Plumbing and mains switchgear share one low housing on top of a hot-food cabinet. Something must keep drips and spray from the pump and reservoir off the electrical side. Heights are from the chassis floor, y from its centre line, positive to the rear.

- The floor is 1.9 mm stainless sheet, 768.8 mm wide between its side lips.
- Plumbing reaches forward to y −71; switchgear reaches back to y −108.
- Wires cross from one side to the other in a loom whose lowest strand is 108 mm up. They may touch the top edge when pushed down.
- The cover's underside is 134 mm up. Cooling air must pass from the switchgear to a fan at the rear.
- No load but its own weight and a hand in service; warm and damp.
- One a cabinet, 400 a year.

With almost no load, thin sheet will do: 1.21 mm 304, laser cut and folded twice. It is the same steel as the floor, so the two can be spot welded.

The wall is 95 mm high, and 97 mm with the edging on its lip. That keeps it 11 mm under the wires and leaves a 37 mm gap below the cover, across the full width, for the cooling air. Holes for wires would have let water through, so there are none.

At the bottom a 22 mm foot gives room for the spot welds. It points toward the switchgear, and with the wall at y −80 it ends at −102, 6 mm short of the nearest unit. At the top a 12 mm lip turns the same way. It stiffens the long free edge and gives wires a rounded bend to lie on at the plumbing side. At the switchgear side a wire pushed down would bear on the lip's bare cut edge, which can cut its insulation. So a push-on silicone edging for 1.2 mm sheet, with walls no thicker than 2 mm, covers that edge over the full 765 mm. It goes on after the spot welding, to be out of the electrodes' way, and before any wire is laid.

The length is 765 mm, which leaves 1.9 mm at each end to drop in between the lips. Spot welds don't keep water out, so a bead of silicone then closes the seam under the wall and both end gaps, up to the top of the lips.

The part in CadQuery (millimetres):

```python
"""Bulkhead. Keeps leaks and spray from the switchgear; wires and cooling air pass over it.

Here y = 0 is the wall's rear face, which stands at y -80 from the floor's centre line.
"""

import cadquery as cq

THIN = 1.21
THICK = 1.9
WIDTH = 775
HOOD_W = WIDTH - 2 * THIN  # inside the cover
BULKHEAD_H = 95
BULKHEAD_FOOT = 22
BULKHEAD_LIP = 12  # a push-on silicone edging, not drawn, covers its cut edge
BEND = 2 * THIN  # outside radius

bulkhead = (
    cq.Workplane("YZ")
    # outside of the folded sheet, from foot to lip
    .moveTo(-BULKHEAD_FOOT, 0)
    .lineTo(-BEND, 0)
    .tangentArcPoint((BEND, BEND))
    .lineTo(0, BULKHEAD_H - BEND)
    .tangentArcPoint((-BEND, BEND))
    .lineTo(-BULKHEAD_LIP, BULKHEAD_H)
    # inside, back to the foot
    .lineTo(-BULKHEAD_LIP, BULKHEAD_H - THIN)
    .lineTo(-BEND, BULKHEAD_H - THIN)
    .tangentArcPoint((THIN, -THIN))
    .lineTo(-THIN, BEND)
    .tangentArcPoint((-THIN, -THIN))
    .lineTo(-BULKHEAD_FOOT, THIN)
    .close()
    .extrude(HOOD_W / 2 - 2 * THICK, both=True)
)

result = bulkhead
```
